Design the crimped terminal that grips one header post inside a board plug. Dimensions in mm from the plug's mating face.
- The cavity is 1.48 wide and 2.15 high, from a front wall ending at 0.7 to the wire face at 6.9.
- On its roof a stop ends at 1.15. Two moulded teeth, 0.55 high and 0.34 apart, start at 2.0 and ramp out by 3.2. They sit on a spring finger that lifts as the terminal enters from the rear.
- The post is 0.5 square, centred 1.65 below the roof, and reaches at least 3.4 in.
- The wire is 24 AWG, 1.1 over its insulation, carries 1 A and is tugged with 8 N.
- A few matings in its life, in factory air.
- Yearly need: 378,000.

Crimp, catch and spring must share about 6 mm, so there is no length for a lance. The housing's teeth do the catching. I cut two windows 1.4 long in the terminal's back, leaving a 0.22 spine between the teeth and a bridge 0.6 long ahead of them. The bridge lies between stop and teeth with 0.25 of float, and bears on about 0.21 mm², or 38 MPa at 8 N.

Two arms run forward from the box walls and bow inward until 0.23 apart. A 0.5 post pushes each back about 0.13. I estimate 1 N a side, to be tested. The arm roots have a 0.12 radius, as they are the most strained spot.

The piece is stamped from 0.15 phosphor bronze. Its U channel carries separate crimps for strands and insulation, both inside the cavity. Tin over nickel is enough for a few matings.

The model, in build123d:

```python
"""Plug terminal.

y = 0 is the wire end, 6.65 from the plug's mating face when the bridge meets the stop; the nose points toward -y.
The back lies on z = 0 with the walls rising from it, upside down from its place under the cavity's roof.
"""

from math import radians
from build123d import *

TOOTH_H = 0.55
SIGNAL_T = 0.15
SIGNAL_W = 1.38
BEND_R = 2
CHANNEL_H = 4
CHANNEL_FROM = 16.5
BARRELS = [(0, 4, [(1.3, 90, 2), (3, 80, 2), (0.2, 0, 0)]),  # insulation crimp: from, to, half section, in thicknesses
           (6.5, 14, [(1.3, 90, 1), (0.7, 150, 0.55), (0.8, 0, 0)])]  # conductor crimp, without its serrations
FLARES = (20, 0)  # of their wings before crimping
PLUG_BOX, PLUG_BOX_H = (2.5, 3.9), 2.05
BRIDGE, SPINE_W, RAIL_H, TOOTH_ROOM = (4.9, 5.5), 0.22, 0.85, 1.4  # the lifted teeth need room to swing in behind the bridge
ARM_W, ARM_ROOT_R, ARM = 0.95, 0.12, [(0.15, 24, 0.3), (0.85, -52, 0.45), (0.35, 0, 0)]  # 1 N on each side of the post


def section(start, legs, t):
    """The edge of a bent strip whose middle line leaves start along x."""
    with BuildSketch() as edge:
        with BuildLine():
            at, way = Vector(start), Vector(1, 0)
            for length, angle, radius in legs:
                at = Line(at, at + way * length) @ 1
                if angle:
                    arc = JernArc(at, way, radius + t / 2, angle)
                    at, way = arc @ 1, arc % 1
        trace(line_width=t)
    return edge.face()


def strip(plane, start, legs, t, width):
    """A bent strip; half its width lies on each side of the plane."""
    edge = section(start, legs, t)
    with BuildPart() as bent:
        extrude(plane * edge, amount=width / 2, both=True)
    return bent.part


def channel(t, width, height):
    """The legs of half a U section."""
    corner = (BEND_R + 1) * t
    return [(width / 2 - corner, 90, BEND_R * t), (height - corner, 0, 0)]


def unrolled(legs, t):
    return sum(length + radians(abs(angle)) * (radius + t / 2) for length, angle, radius in legs)


def wings(t, width, crimped):
    """From, to and half section of the two crimp barrels."""
    for (start, end, legs), flare in zip(BARRELS, FLARES):
        shut = [(n * t, angle, r * t) for n, angle, r in legs]
        floor, (upright, _, _) = channel(t, width, CHANNEL_H * t)
        foot = [floor, (upright, -flare, BEND_R * t)]
        yield start * t, end * t, shut if crimped else [*foot, (unrolled(shut, t) - unrolled(foot, t), 0, 0)]


def wall(t, start, end, legs):
    """A length of a terminal's +x half."""
    return strip(Plane.XZ.offset((start + end) / 2), (0, t / 2), legs, t, end - start)


def finger(root, top, width, legs):
    """A spring that runs from a signal terminal's +x wall toward the nose; a positive angle bends it inward."""
    return strip(Plane((0, 0, top - width / 2), x_dir=(0, -1, 0), z_dir=(0, 0, -1)), (root, (SIGNAL_T - SIGNAL_W) / 2), legs, SIGNAL_T, width)


def terminal_back(t, width, box, height, crimped):
    """The +x half of the terminal behind its rails and arms: one channel that carries two crimp barrels and the box that fills the cavity."""
    low = channel(t, width, CHANNEL_H * t)
    barrels = list(wings(t, width, crimped))
    ends = [section((0, t / 2), [legs[0], (CHANNEL_H * t - t - legs[0][2], 0, 0)], t) for legs in (barrels[0][2], barrels[1][2], low)]
    with BuildPart() as back:
        for k, reach in enumerate((barrels[1][0], CHANNEL_FROM * t)):  # the crimper draws the channel in toward each barrel
            add(wall(t, *barrels[k]))
            loft([Plane.XZ.offset(barrels[k][1]) * ends[k], Plane.XZ.offset(reach) * ends[k + 1]], ruled=True)
        add(wall(t, CHANNEL_FROM * t, box[0], low))
        add(wall(t, *box, channel(t, width, height)))
    return back.part


def notches(part, *places):
    """The edges through a wall's thickness at these lengths and heights."""
    return [part.edges().filter_by(Axis.X).sort_by_distance((SIGNAL_W / 2, -y, z))[0] for y, z in places]


crimped = True

t = SIGNAL_T
with BuildPart() as terminal:  # in the plug it lies back up: the two teeth on the housing's finger drop into windows behind the bridge, and two arms pinch the post
    add(terminal_back(t, SIGNAL_W, PLUG_BOX, PLUG_BOX_H, crimped))
    add(wall(t, PLUG_BOX[1], BRIDGE[1], channel(t, SIGNAL_W, RAIL_H)))
    add(finger(PLUG_BOX[1], PLUG_BOX_H, ARM_W, ARM))
    fillet(notches(terminal, (PLUG_BOX[1], RAIL_H), (PLUG_BOX[1], PLUG_BOX_H - ARM_W)), ARM_ROOT_R)
    with BuildSketch(), Locations((SPINE_W / 2, -BRIDGE[0])):
        Rectangle(SIGNAL_W, TOOTH_ROOM, align=Align.MIN)
    extrude(amount=TOOTH_H, mode=Mode.SUBTRACT)
    mirror(about=Plane.YZ)

result = terminal.part
```
